The rear bay of this machine is open so that people can set the air regulator. In front of it runs a press drive. Put a wall between the two; 10 a year.

Datum: the machine's middle, the rear face of two level cross rails (one above the other), and the lower rail's top face.

- The lower rail carries a 1.5 mm floor sheet on top. Its top slot is 22.5 mm ahead of the rear face.
- The upper rail's rear slot is 487.5 mm above the lower rail's top; the deck begins at 510 mm. Both slots take M6 screws.
- The room between the side members is 560 mm. On the right an upright fills the height between the rails. On the left there is none: the side panel stands about 40 mm further out, and a fixed cover on it closes the gap. The cover laps the wall's edge by 14.5 mm, 1.5 mm behind it.
- Air tubes and switch leads pass at 66 mm right, 359 mm up. A further tube passes at 8 mm left, 303.5 mm up. Both use membrane grommets for 28 mm holes.
- The nearest moving part is 134 mm ahead of the wall. A person may push with 100 N.

With 134 mm to the nearest moving part, the wall may flex in the middle. In 1.5 mm aluminium it gives about 14 mm there under a 100 N push, so a thicker sheet would only add mass. It is laser-cut, folded three times and powder-coated.

No screw holds the side edges. Plain ones would give up to about 65 mm when pushed, and on the left that would open a gap at the cover wide enough for a hand. So each side edge has a 15 mm flange, folded forward, from 6 to 462 mm above the lower rail; it ends 3 mm below the upper rail. The edges give about 3 mm, and with the 1.5 mm that is there already, the gap at the cover stays under 5 mm.

The sheet is 558 mm wide, 1 mm clear on each side. It lies on the upper rail's rear face and ends 12 mm above the slot, still below the deck. At the bottom a 36 mm foot folds forward over floor sheet and rail. Two screws through the foot hold the floor sheet too, so it needs none of its own there.

The four screw holes are 7.5 mm, 200 mm either side of the middle. They need the play because the wall meets two rails and a floor sheet at once, and their small errors add up. The two 28 mm holes take the grommets, whose membranes keep fingers out around the tubes.

CAD program (CadQuery, mm):

```python
"""Partition. Keeps hands in the open bay away from the press drive.

Seen from the machine's front, x points right, y up and z forward. The lower rail's top is at y = 165; z = 0 is the wall's rear face, 1.5 behind the rails'."""

import math

import cadquery as cq

PROFILE = 45
HALF = PROFILE / 2
GROMMET_HOLE = 28
SHEET = 1.5
WIDTH = 650
BASE_Z = 142.5
RAIL_Z = 652.5
IN_X = WIDTH / 2 - PROFILE
BAY_LOW = BASE_Z + HALF
BAY_HIGH = RAIL_Z - HALF
INNER_W = 2 * IN_X - 2
DECK_LOW = RAIL_Z + HALF
CYLINDER_STROKE = 100
BARREL_L = CYLINDER_STROKE + 49
ROD_LOCK_H = 35
GUIDE_T = 20
BARREL_TOP = DECK_LOW - GUIDE_T
BARREL_LOW = BARREL_TOP - BARREL_L
ROD_LOCK_PORT_Z = BARREL_LOW - GUIDE_T - ROD_LOCK_H / 2
WALL_HOLE = 7.5
PANEL_SCREW_X = 200
PANEL_LAP = 12
EDGE_FLANGE = 15
PARTITION_GROMMET = (66, BARREL_LOW + 18)
PILOT_GROMMET = (-8, ROD_LOCK_PORT_Z)


def block(xs, ys, zs):
    """A box between two values of each coordinate."""
    size = [abs(b - a) for a, b in (xs, ys, zs)]
    return cq.Workplane(origin=(min(xs), min(ys), min(zs))).box(*size, centered=False)


def fold(middle, out, length, height, t=SHEET):
    """A square flange centred on a point of the sheet's edge; the inside radius is one thickness."""
    outer, s = 2 * t, math.sqrt(0.5)
    normal = cq.Vector(*out).cross(cq.Vector(0, 0, 1))
    return (
        cq.Workplane(cq.Plane(origin=middle, xDir=out, normal=normal))
        .moveTo(0, 0)
        .threePointArc((outer * s, outer - outer * s), (outer, outer))
        .lineTo(outer, height)
        .lineTo(outer - t, height)
        .lineTo(outer - t, outer)
        .threePointArc(((outer - t) * s, outer - (outer - t) * s), (0, t))
        .close()
        .extrude(length / 2, both=True)
    )


foot = BAY_LOW + SHEET
edge, low, high = INNER_W / 2 - 2 * SHEET, BAY_LOW + 6, BAY_HIGH - 3
bend = foot + 2 * SHEET

partition = block((-INNER_W / 2, INNER_W / 2), (bend, RAIL_Z + PANEL_LAP), (0, SHEET))
partition = partition.union(fold((0, bend, 0), (0, -1, 0), INNER_W, HALF + SHEET + PANEL_LAP))
for side in (-1, 1):  # flanges stiffen the free side edges between foot and upper rail; their ends are relieved
    partition = partition.cut(
        block((side * edge, side * INNER_W), (low - SHEET, high + SHEET), (0, SHEET))
    ).union(fold((side * edge, (low + high) / 2, 0), (side, 0, 0), high - low, EDGE_FLANGE))

wall_holes = (
    cq.Workplane("XY")
    .pushPoints([(-PANEL_SCREW_X, RAIL_Z), (PANEL_SCREW_X, RAIL_Z)])
    .circle(WALL_HOLE / 2)
    .extrude(SHEET)
)
foot_holes = (
    cq.Workplane("XZ", origin=(0, foot, 0))
    .pushPoints([(-PANEL_SCREW_X, HALF + SHEET), (PANEL_SCREW_X, HALF + SHEET)])
    .circle(WALL_HOLE / 2)
    .extrude(-SHEET)
)
grommet_holes = (
    cq.Workplane("XY")
    .pushPoints([PARTITION_GROMMET, PILOT_GROMMET])
    .circle(GROMMET_HOLE / 2)
    .extrude(SHEET)
)

result = partition.cut(wall_holes).cut(foot_holes).cut(grommet_holes)
```
